Closes the trough of a small tool holder from below, clamps a rubber finger's root in it, and holds a circuit board. Heights are measured up from the trough's ledge, on which this part rests; lengths from the trough's front.

- Recess below the ledge: 46 mm long, 16 mm wide, 5.8 mm deep. Nothing may stand out of it.
- Rubber root: first 12 mm, in a seat 12.3 mm wide, underside at 2.1 mm. It needs a squeeze of 0.3 mm.
- Board: underside at 4.1 mm, 0.6 mm thick, with 2.4 mm holes at 21.2 mm, 4.6 mm either side of the middle.
- M2 brass inserts, 4 mm long, directly above those holes; cap screws M2 × 10, heads 3.8 × 2 mm.
- Opened whenever a finger is replaced. 20 a year.

One piece has to reach three levels: the ledge, the root and the board. Printed in PLA with its flat outer face on the bed, it needs no support under its pad and bosses.

The plate is 45.8 × 15.6 × 5.8 mm, so it drops into the recess with 0.2 mm at each side and ends flush. A pad 12 mm long rises to 2.4 mm and presses 0.3 mm into the rubber. At 11.9 mm wide it clears its seat.

Two bosses, 4.4 mm across and 4.1 mm high, meet the board round its holes, so the screws that hold the lid also clamp the board against the holder. The heads sink 4 mm into the plate, which leaves 1.8 mm under them. From there the screws pass 1.8 + 4.1 + 0.6 = 6.5 mm, and 3.5 mm is left in the inserts. Chamfers of 0.4 mm ease the pad and the plate's long edges into place.

The part in CadQuery (millimetres):

```python
"""Lid. Shuts the trough. Its pad clamps the finger's root, and its bosses hold the board.

The trough's front is at x = -54.5, its ledge at z = -2 and its middle at y = 0.
"""

import cadquery as cq

FINGER_H = 13
ROOT_L = 12  # depth in the holder
BASE_T = 0.5
FINGER_W = FINGER_H - BASE_T
SURPLUS = 1  # the root's lower layers reach this much further in, and the board lies behind them
LAYER_START = -ROOT_L - SURPLUS
STRAND_Z = 1.6
DISC_T = 8.5
BLOCK_L = 46
BLOCK_LOW = 7.8
FRONT_X = -DISC_T - BLOCK_L
FINGER_Z = 0.1  # the finger's underside, above z = 0
SQUEEZE = 0.1
LID_SQUEEZE = 0.3
PRINT_PLAY = 0.4
LID_W, LID_Z, LID_EDGE, BOSS_D = 15.6, -2, 0.4, 4.4
LID_HOLE = 2.4
HEAD_BORE = 4.3
HEAD_SINK = 4
BOARD_T = 0.6
BOARD_PLAY = 0.2
PIN_D = 0.8
HOLE_AT, HOLE_Y = 8, 4.6
BOARD_X, BOARD_Z = FRONT_X - LAYER_START + BOARD_PLAY, FINGER_Z + STRAND_Z + PIN_D / 2 + BOARD_T
LID_SCREWS = [(BOARD_X + HOLE_AT, y) for y in (-HOLE_Y, HOLE_Y)]

end = (False, True, False)
lid = (
    cq.Workplane("XY", origin=(FRONT_X, 0, -BLOCK_LOW))
    .box(BLOCK_L - PRINT_PLAY / 2, LID_W, BLOCK_LOW + LID_Z, centered=end)
    .edges("|X")
    .chamfer(LID_EDGE)
)
pad = (
    cq.Workplane("XY", origin=(FRONT_X, 0, LID_Z))
    .box(ROOT_L, FINGER_W - 2 * SQUEEZE - PRINT_PLAY, FINGER_Z + LID_SQUEEZE - LID_Z, centered=end)
    .faces(">Z")
    .edges()
    .chamfer(LID_EDGE)
)
bosses = (
    cq.Workplane("XY", origin=(0, 0, LID_Z))
    .pushPoints(LID_SCREWS)
    .circle(BOSS_D / 2)
    .extrude(BOARD_Z - BOARD_T - LID_Z)
)

result = (
    lid.union(pad)
    .union(bosses)
    .faces("<Z")
    .workplane(origin=(0, 0, -BLOCK_LOW))
    .pushPoints(LID_SCREWS)
    .cboreHole(LID_HOLE, HEAD_BORE, HEAD_SINK)
)
```
